This is the lower half of a small greased gearbox in a floor robot, 200,000 a year. Datum: the spindle axis, z from the floor.

It stands on a round roof, 60 across, top z 32.6, underside z 31, with a 6.2 hole on the axis. Below, a swivelling wheel carrier pushes up with 2.7 N through a 5.6 hub ending at z 31.1.

Gears occupy z 34.1 to 40.3:
- 22.7 across at (0, 0), on a turning 3 mm spindle
- 20.7 at (7, −11.4), on a turning 2 mm shaft
- 17.7 at (19.4, −11.4) and 12.3 at (28.3, −5.2), on fixed 2 x 10 pins

The motor is 20.1 x 15.1 x 25, flats level, axis along x at y −5.2, z 35.6, front face x 41.2, boss 6.1, terminals behind; it drives the last gear through a 7.1 bevel pinion. A lid closes at z 40.5, with a 5 mm post at (−7, −11.4) down to z 37.5 and screw holes at (−9.5, 11), (3, −25.5), (58, 8.5).

Two shafts turn in this housing and a carrier swivels against it, so it is moulded in acetal, which runs on greased steel without bushes. Walls and floor are 1.4 mm.

Each gear gets a round room about 1.3 to 1.7 mm wider than itself, and the floor at z 34.0 leaves 0.1 mm under the gears. Running bores are 0.2 mm over the shaft, 3.2 and 2.2 mm. The fixed pins press into 1.97 mm.

A spigot, 5.95 mm at its tip, reaches down the roof's hole to z 31.1. It centres the gearbox in the roof and takes the 2.7 N on its end.

The motor drops in from above: its boss lies in a seat that opens upward, and the rear wall is notched for the terminals. Two crush ribs with 0.07 mm of interference push it against the front wall, which sets the bevel mesh. All rooms open upward, so the mould needs no slides.

The part in CadQuery (millimetres):

```python
"""Gear case."""

import math
import cadquery as cq

DRAFT, SLIM = 1, 0.6  # usual and least draft
THIN = 1.4
PLAY, GRIP = 0.2, 0.06  # a running bore is wider, and a pressed bore narrower, than its shaft
SMALL_PILOT = 1.75
SMALL_BOSS = 4.8
SHAFT = 3
PIN = 2
ROOF_Z = 31
ROOF_TOP = 32.6
THRUST_Z = ROOF_Z + 0.1  # here the gear case's spigot rests on the carrier's hub
MODULE = 0.5
CLOSER = PLAY / 2  # the shafts stand closer than the pitch circles ask, since the play of their bores parts the gears
BEVEL_WHEEL = 24
PINION, SECOND, THIRD, OUTPUT, TWIN = 10, 34, 40, 44, 28
CASE_FLOOR = ROOF_TOP + THIN
CASE_TOP = 40.5
THIRD_AT = cq.Vector(TWIN * MODULE / 2, -math.sqrt(((PINION + OUTPUT) * MODULE / 2 - CLOSER) ** 2 - (TWIN * MODULE / 2) ** 2))
TWIN_AT = cq.Vector(-THIRD_AT.x, THIRD_AT.y)
SECOND_AT = THIRD_AT + cq.Vector((PINION + THIRD) * MODULE / 2 - CLOSER, 0)
FIRST_AT = SECOND_AT + cq.Vector(math.cos(math.radians(35)), math.sin(math.radians(35))) * ((PINION + SECOND) * MODULE / 2 - CLOSER)
APEX_X = FIRST_AT.x - CLOSER
APEX_GAP = 13
MOTOR_X, MOTOR_Y, MOTOR_Z = APEX_X + APEX_GAP, FIRST_AT.y, 35.6
CASE_SCREWS = [(-9.5, 11), (3, -25.5), (58, 8.5)]
DRIVE_D = 20.1
DRIVE_FLATS = 15.1
DRIVE_L = 25
DRIVE_BOSS = 6.1
DRIVE_TABS = 6.6


def lean(height, angle=DRAFT):
    return abs(height) * math.tan(math.radians(angle))


def oblong(x0, x1, y0, y1, r=0):
    plan = cq.Sketch().push([((x0 + x1) / 2, (y0 + y1) / 2)]).rect(x1 - x0, y1 - y0).reset()
    return plan.vertices().fillet(r).reset() if r else plan


def slab(plan, root, tip, angle=DRAFT):
    """A drafted extrusion: the plan lies at the height root, and narrows toward tip."""
    return cq.Workplane("XY", origin=(0, 0, root)).placeSketch(plan).extrude(tip - root, taper=angle)


def peg(d, root, tip, at=(0, 0)):
    """A drafted boss or cored hole, d across at its tip, which is its low end."""
    cone = cq.Solid.makeCone(d / 2, d / 2 + lean(root - tip), root - tip, pnt=cq.Vector(0, 0, tip))
    return cq.Workplane(obj=cone.translate(cq.Vector(at)))


def hole(d, mouth, end, lead=0.3, angle=0, at=(0, 0)):
    """A hole, d across at the height mouth, with a lead-in chamfer; a deep one narrows toward its end by the angle."""
    return (
        cq.Workplane("XZ")
        .polyline([(0, mouth), (d / 2 + lead, mouth), (d / 2, mouth - lead), (d / 2 - lean(end - mouth, angle), end), (0, end)])
        .close()
        .revolve(360, (0, 0, 0), (0, 1, 0))
        .translate(cq.Vector(at))
    )


def case_lobes(grow):
    """Centre and diameter of the room round each gear, and last of the one round the lid's post."""
    return [(at, MODULE * (teeth + 4) + 2 * grow) for at, teeth in ((cq.Vector(0, 0), OUTPUT), (THIRD_AT, THIRD), (SECOND_AT, SECOND), (FIRST_AT, BEVEL_WHEEL), (TWIN_AT, PINION))]


def motor_bay(grow):
    return oblong(MOTOR_X - 0.1 - grow, MOTOR_X + DRIVE_L + 0.3 + grow, MOTOR_Y - DRIVE_D / 2 - 0.2 - grow, MOTOR_Y + DRIVE_D / 2 + 0.2 + grow, 0.5 + grow)


def pinion_bay(grow):
    return oblong(FIRST_AT.x + 3.8 - grow, MOTOR_X - 0.1 - THIN + grow, MOTOR_Y - 4.4 - grow, MOTOR_Y + 4.4 + grow, 0.5 + grow)


def terminal_notch():
    rear = MOTOR_X + DRIVE_L
    return slab(oblong(rear - 1, rear + 3, MOTOR_Y - DRIVE_TABS - 1.4, MOTOR_Y + DRIVE_TABS + 1.4), CASE_TOP, MOTOR_Z - DRIVE_BOSS / 2 - 0.3)


bed = MOTOR_Z - DRIVE_FLATS / 2
case = cq.Workplane("XY")
for at, d in case_lobes(THIN):
    case = case.union(peg(d, CASE_TOP, ROOF_TOP, at))
case = case.union(slab(pinion_bay(THIN), CASE_TOP, MOTOR_Z - 4.1 - THIN))
case = case.union(slab(motor_bay(THIN), CASE_TOP, bed - THIN))
for at in CASE_SCREWS:
    case = case.union(peg(SMALL_BOSS, CASE_TOP, ROOF_TOP, at))
case = case.union(peg(SHAFT + 2.95, ROOF_TOP, THRUST_Z))  # spigot in the roof's hole, and the wheel carrier's thrust bearing
for at, d in case_lobes(0):
    case = case.cut(peg(d, CASE_TOP, CASE_FLOOR, at))
case = case.cut(slab(pinion_bay(0), CASE_TOP, MOTOR_Z - 4.1))
case = case.cut(slab(motor_bay(0), CASE_TOP, bed, SLIM))

# crush ribs wedge the motor against its front wall
rib = slab(oblong(-0.07, 0.8, -0.55, 0.55), bed, MOTOR_Z + 3, SLIM)
for side in (-1, 1):
    case = case.union(rib.translate((MOTOR_X + DRIVE_L, MOTOR_Y + side * (DRIVE_D - 2.7) / 2, 0)))
case = case.cut(terminal_notch())

# the slot's sides lean 2 degrees, are as wide as the round at their top, and meet it a little above its centre
boss_r = DRIVE_BOSS / 2 + 0.05
side_lean = math.radians(2)
meet = math.acos((boss_r - lean(6, 2)) * math.cos(side_lean) / boss_r) - side_lean
meet_y, meet_z = boss_r * math.cos(meet), boss_r * math.sin(meet)
boss_slot = (
    cq.Workplane("YZ", origin=(MOTOR_X, MOTOR_Y, MOTOR_Z))
    .moveTo(-meet_y, meet_z)
    .threePointArc((0, -boss_r), (meet_y, meet_z))
    .lineTo(boss_r, 6)
    .lineTo(-boss_r, 6)
    .close()
    .extrude(-2.5)
)
case = case.cut(boss_slot)

case = case.cut(hole(SHAFT + PLAY, CASE_FLOOR, ROOF_Z))
case = case.cut(hole(PIN + PLAY, CASE_FLOOR, ROOF_TOP, 0.2, at=THIRD_AT))
for at in (FIRST_AT, SECOND_AT):
    case = case.cut(hole(PIN - GRIP / 2, CASE_FLOOR, ROOF_TOP, 0.2, at=at))
for at in CASE_SCREWS:
    case = case.cut(hole(SMALL_PILOT, CASE_TOP, CASE_FLOOR, angle=SLIM, at=at))

result = case
```
